- Finishes both edges of a litter rake: stops clumps from slipping past or falling off sideways, ties the tines together, and pushes up the waste bin's lid.
- Datum: the axis of the rake's 6 mm rod, with the tines hanging straight down; x forward, y across.
- Tines: 2.2 mm wires at x 4.1, legs 10.2 mm apart, the outermost at y ±158.1, tips 126 mm down.
- Tray: side walls at y ±171.5 by the floor; its end is a curve of 130 mm radius about the rod.
- The lid has a nose at each side, outside y ±162. Lifting it takes about 2 N in all.
- Comb: silicone teeth clean the lower 45 mm of the tines. One runs in each gap, the outermost at y ±163.2, between the last tine and this part.
- Clumps from 10 mm up must be held.
- It will be welded to rod and tines, and washed often.
- Yearly need: 30,000.

Between the outer tine and the wall there is a gap of 12 mm, enough to lose a clump. I run a wire down each edge at y ±168.3, one pitch further out. That leaves 8 mm inside it and about 2 mm to the wall.

At the bottom the wire turns forward into a loop that reaches 86 mm ahead of the rod. The loop lies under the lid's nose, and is a side wall for the load. An open loop lets a clump of up to about 48 mm roll out through it, where all from 10 mm up must be held. So each loop is closed by a 0.8 mm sheet of stainless 304, cut to its inside and welded in at the middle of the wire's thickness. The two sheets add about 39 g. The loop's lower edge is bent to 105 mm radius and stays within 128.5 mm of the rod's axis, so it clears the tray's curve by 1.5 mm.

The wire then returns to the tines and crosses in front of them, 64.5 mm below the rod, touching every leg for a weld. At the top, 5 mm at each end lies along the rod.

Bent in one piece from 2.2 mm stainless 304, the wire needs no joints of its own but those of the two sheets. A CNC bender can't close the loops, as the straight wire still in its head would lie across the edge wire. It leaves out the 88° bend at the foot of each edge, and a jig makes these two last. The sheets go in once the loops are closed.

CAD program (FreeCAD, mm):

```python
"""Guard wire."""

import FreeCAD as App
import Part
from FreeCAD import Vector

RAKE_D = 6
WIRE_D = 2.2
WIRE_PITCH = 10.2
TINES = 16
TINE_R = 3.4
WIRE_X = (RAKE_D + WIRE_D) / 2 - 0.02
GUARD_Y = (TINES + 0.5) * WIRE_PITCH
LOOP_SHEET = 0.8  # thickness of the sheet that closes each guard loop


def bent_wire(moves, start, heading, toward):
    """The centre line of a wire, from moves as a wire bender takes them."""
    at, edges = start, []
    for word, size, *r in moves:
        if word == "FEED":
            end = at + heading * size
            edges.append(Part.LineSegment(at, end).toShape())
            at = end
        elif word == "TURN":
            toward = App.Rotation(heading, size).multVec(toward)
        else:
            centre, axis = at + toward * r[0], heading.cross(toward)
            half, full = App.Rotation(axis, size / 2), App.Rotation(axis, size)
            middle = centre - half.multVec(toward) * r[0]
            end = centre - full.multVec(toward) * r[0]
            edges.append(Part.Arc(at, middle, end).toShape())
            at, heading, toward = end, full.multVec(heading), full.multVec(toward)
    return edges


CORNER = ("BEND", 90, TINE_R)
GUARD_END, GUARD_EDGE, GUARD_BENDS = 5, 118.5, [(88, 5), (43, 105), (125, 9)]
GUARD_START = dict(start=Vector(WIRE_X, -GUARD_Y - TINE_R - GUARD_END, 0), heading=Vector(0, 1, 0), toward=Vector(0, 0, -1))


def guard_moves():
    """One wire: along the rod, down the rake's edge, round a guard loop, across the tines, and back up the other edge."""
    loop = [("FEED", GUARD_END), CORNER, ("FEED", round(GUARD_EDGE - TINE_R, 2)), ("TURN", -90), *[("BEND", a, r) for a, r in GUARD_BENDS]]
    last = bent_wire(loop, **GUARD_START)[-1]
    end, tangent = last.valueAt(last.LastParameter), last.tangentAt(last.LastParameter)
    leg = round((end.x - WIRE_X - WIRE_D + 0.02) / -tangent.x - TINE_R, 2)
    half = [*loop, ("FEED", leg), ("TURN", -90), CORNER]
    return [*half, ("FEED", round(2 * (GUARD_Y - TINE_R), 2)), *[(word, -size if word == "TURN" else size, *r) for word, size, *r in half[::-1]]]


GUARD_WIRE = dict(moves=guard_moves(), **GUARD_START)


def wire_form(moves, start, heading, toward):
    circle = Part.Circle(start, heading, WIRE_D / 2)
    circle.XAxis = toward.cross(heading)  # keeps the seam on the inside of the loops, under the sheets
    path = Part.Wire(bent_wire(moves, start, heading, toward))
    return path.makePipeShell([Part.Wire([circle.toShape()])], True, False)


def loop_sheet(y):
    """Closes the guard loop at y. Drawn to the middle of the wire, so that the two fuse; the blank itself ends at the wire's inside."""
    *bends, (_, leg) = GUARD_WIRE["moves"][4:8]
    start = Vector(WIRE_X, y - LOOP_SHEET / 2, -GUARD_EDGE)
    line = bent_wire([*bends, ("FEED", leg + TINE_R + WIRE_D)], start, Vector(0, 0, -1), Vector(1, 0, 0))  # on to the edge wire
    end = line[-1].valueAt(line[-1].LastParameter)
    outline = Part.Wire([*line, Part.LineSegment(end, start).toShape()])
    return Part.Face(outline).extrude(Vector(0, LOOP_SHEET, 0))


guard = wire_form(**GUARD_WIRE)
guard = guard.fuse([loop_sheet(y) for y in (-GUARD_Y, GUARD_Y)]).removeSplitter()  # welded in

result = guard
Part.show(result)
```
